Four of these go under every toy quadcopter we build, one below each motor; that makes 400,000 a year.

The motor sits against the roof of an upright tube, the pod, which is 8.8 mm outside, with a 7.45 mm mouth at the bottom. Use the tube's lower rim as datum. The motor's lower face, 7 mm across, is 3.5 mm above the rim. Two 0.6 mm leads come out of that face and leave sideways through a window. There are two such windows, opposite each other, 3 mm wide and starting 1 mm above the rim. The sill below the leads' window has a 1 mm slit in its middle, through which they are slipped in.

The floor is 2.5 mm below the rim when the craft stands. A bad landing puts 5 N on one foot. The part should also keep the motor from working its way down, go in by hand and stay in through knocks, without marking a table. It should not stick out beyond the tube's side.

A soft landing, no marks on the table and a fit by hand all point to a moulded TPE plug.

Its stem is 7.55 mm across for the 7.45 mm mouth, so it sits snugly. It would reach 3.8 mm up, 0.3 mm more than the room under the motor, and this squeeze holds the motor up. A barb on each side springs into a window and hooks over the sill, 0.5 mm proud of the stem but still inside the tube's outline. The barbs start 0.1 mm above the sills, so the motor can push the foot down that far, and 0.2 mm of the squeeze is left.

A flange of the tube's own diameter bears on the rim and takes the 5 N: 0.3 MPa over its ring. Below it the foot narrows to a rounded sole.

The inside is hollow, with walls of about 1 mm, so that the stem gives as it goes in. A 3 mm notch across the top lets the leads out. The mould halves part along the axis and draw off the barbs sideways, with a core for the hollow.

CAD program (OpenSCAD, mm):

```openscad
// Foot. A soft plug that snaps into the pod and presses the motor against the roof.

$fn = 96;

ARM_Z = 20;
MOTOR_L = 16;
MOTOR_TOP = 2;
POD_D = 8.8;
POD_BOTTOM = -17.5;
POD_MOUTH = 7.45;
WINDOW_W = 3;
WINDOW_SILL = 1;
MOTOR_END = MOTOR_TOP - MOTOR_L;
FOOT_D = 5;
FOOT_WALL = 1.1;
FOOT_SQUEEZE = 0.3;
FOOT_BARB = 0.5;
FOOT_BARB_H = 1.2;

r = POD_MOUTH / 2 + 0.05;
sole = -ARM_Z - POD_BOTTOM;
top = MOTOR_END - POD_BOTTOM + FOOT_SQUEEZE;

fillet_r = 2;
flare = atan2(-0.8 - sole, POD_D / 2 - FOOT_D / 2);  // slope of the flank above the sole
steps = 16;

module side() {
    // rounded corner between the sole and the flank
    cx = FOOT_D / 2 - fillet_r * tan(flare / 2);
    cy = sole + fillet_r;
    corner = [
        for (i = [0 : steps])
            let (a = flare * i / steps)
            [cx + fillet_r * sin(a), cy - fillet_r * cos(a)]
    ];

    polygon(concat(
        [[0, sole]],
        corner,
        [
            [POD_D / 2, -0.8], [POD_D / 2, 0], [r, 0], [r - 0.2, top],
            [r - FOOT_WALL - 0.1, top], [r - FOOT_WALL - 0.2, sole + FOOT_WALL], [0, sole + FOOT_WALL],
        ]
    ));
}

module barb() {
    translate([0, r - 0.4, WINDOW_SILL + 0.1])
        rotate([90, 0, 90])
            linear_extrude(WINDOW_W - 0.6, center = true)
                polygon([
                    [0, 0], [0.4 + FOOT_BARB, 0], [0.4 + FOOT_BARB, 0.3],
                    [0.2, FOOT_BARB_H], [0, FOOT_BARB_H],
                ]);
}

// notch for the leads
module notch() {
    translate([-WINDOW_W / 2, -POD_D / 2, WINDOW_SILL + 0.1 + FOOT_BARB_H])
        cube([WINDOW_W, POD_D, top]);
}

difference() {
    union() {
        rotate_extrude() side();
        barb();
        mirror([0, 1, 0]) barb();
    }
    notch();
}
```
